This piece joins a vacuum valve's body to an ISO-K100 pipe, and 4,000 are needed a year. Measured from its seal face, it must follow ISO 1609 (130 mm across, 12 mm thick, recess 102 x 4.5 mm, claw groove 115 to 125 mm across and 2 mm deep in the back, groove for a 3 mm retaining wire) and take a steel neck of 105.9 mm outside and 100 mm bore that ends 10 mm below that face. The body widens to 125.6 mm across only 10.5 mm behind the flange, the joint must hold 1e-7 mbar through bakes at 150 °C, and no crevice may open to the vacuum.

With at most 10.5 mm behind it, the claw groove is hard to cut once flange and body are joined. So the flange is its own 304 ring, sawn from hollow bar, with back, bore and claw groove turned first.

A socket 106 mm in diameter and 2 mm deep takes the neck with 0.1 mm play and sets its end 10 mm below the seal face. The joint line then lies in the 100 mm bore, where a TIG weld runs all round. The socket's gap is left open to the room and can't trap gas in the vacuum.

Welding pulls the ring out of true, so the seal face and the 102 mm recess are finished afterwards, the face to Ra 0.8. The wire groove has a 1.5 mm radius and lies 5 mm from the seal face. Edges are broken 0.3 mm, and the corners of socket and recess have a 0.4 mm radius.

CAD program (FreeCAD, mm):

```python
"""Flange. ISO-K100 weld flange: back on z = 0, seal face up."""

import FreeCAD as App
import Part
from FreeCAD import Vector

EDGE = 0.3  # broken edges
ROOT_R = 0.4  # turned shoulders
BORE = 100
NECK_D = 106
FLANGE_D, FLANGE_T = 130, 12
RECESS_D, RECESS_DEPTH = 102, 4.5
WIRE_R, WIRE_FROM_FACE = 1.5, 5  # groove for the retaining wire of a bolt ring
CLAW_ID, CLAW_OD, CLAW_DEPTH = 115, 125, 2
SOCKET_DEPTH = 2


def corners(shape, *points):
    """The circular edges of a shape that lie at the given (radius, z) points."""
    return [e for e in shape.Edges if isinstance(e.Curve, Part.Circle)
            and any(abs(e.Curve.Radius - r) < 1e-4 and abs(e.Curve.Center.z - z) < 1e-4 for r, z in points)]


rim, recess, bore, socket, floor = FLANGE_D / 2, RECESS_D / 2, BORE / 2, NECK_D / 2, FLANGE_T - RECESS_DEPTH

flange = Part.makeCylinder(rim, FLANGE_T)
flange = flange.cut(Part.makeCylinder(bore, FLANGE_T))
flange = flange.cut(Part.makeCylinder(recess, RECESS_DEPTH, Vector(0, 0, floor)))
flange = flange.cut(Part.makeCylinder(socket, SOCKET_DEPTH))

flange = flange.makeChamfer(EDGE, corners(flange, (socket, 0), (rim, 0), (rim, FLANGE_T), (recess, FLANGE_T)))
flange = flange.makeFillet(ROOT_R, corners(flange, (socket, SOCKET_DEPTH), (recess, floor)))

flange = flange.cut(Part.makeTorus(rim, WIRE_R, Vector(0, 0, FLANGE_T - WIRE_FROM_FACE)))

claw = Part.makeCylinder(CLAW_OD / 2, CLAW_DEPTH).cut(Part.makeCylinder(CLAW_ID / 2, CLAW_DEPTH))
flange = flange.cut(claw)

result = flange
Part.show(result)
```
